- Job: the sliding lower half of a brace that steadies a ski-tow post.
- Datum: the brace's lower hinge pin; distances run up the brace.
- Lower end: a 22 mm round fork with its shoulder at 20 mm and a 15 mm spigot cut to suit. The joint is permanent.
- Outer tube: 22.6 mm bore, with its mouth 745 mm from the upper hinge pin. Inside, the upper fork's spigot ends 35 mm from that pin.
- Lock: two M6 bolts through the outer tube, 25 and 85 mm from its mouth.
- Pin-to-pin length: 1,065 mm as first set; other boats need 930 to 1,285 mm.
- Compression of 4,600 N, in salt water.
- 4,000 a year.

This tube must slide freely, reach far enough and take bolt holes wherever a boat needs them. Stock 22 × 2.5 mm in stainless 316 leaves 0.6 mm of play in the outer tube. The thick wall makes up for the smaller diameter: its second moment is 7,400 mm⁴. At the bolts it bears only 4,600 / (4 × 6 × 2.5) = 77 MPa.

It runs from 20 to 800 mm. Pushed right in, it meets the upper fork's spigot at 835 mm between pins, below the shortest length needed. At 1,285 mm it still overlaps the outer tube by 260 mm.

For the first setting, the outer tube's mouth lies at 1,065 − 745 = 320 mm. The two 6.2 mm cross holes are therefore at 345 and 405 mm. Other lengths are drilled through the outer tube in the boat.

The tube is sawn to length and drilled in a jig.

The model, in CadQuery:

```python
"""Inner tube."""

import cadquery as cq

BRACE_L, OUTER_L = 1065, 745                    # as set, and to the outer tube's mouth; a brace is set 30 degrees or more off plumb
INNER_D = 22
INNER_WALL = 2.5
INNER_L = 800
FORK_L = 20
LOCK_HOLE, LOCK_PLACES = 6.2, (25, 85)          # from the outer tube's mouth, in reach of a deburring tool
OUTER_HOLES = [place - OUTER_L for place in LOCK_PLACES]
INNER_HOLES = [BRACE_L + z for z in OUTER_HOLES]
d = INNER_D
wall = INNER_WALL
start = FORK_L
end = INNER_L
holes = INNER_HOLES

tube = (
    cq.Workplane("XY")
    .workplane(offset=start)
    .circle(d / 2)
    .circle(d / 2 - wall)
    .extrude(end - start)
)
pins = (
    cq.Workplane("XZ")
    .pushPoints([(0, z) for z in holes])
    .circle(LOCK_HOLE / 2)
    .extrude(d, both=True)
)

result = tube.cut(pins)
```
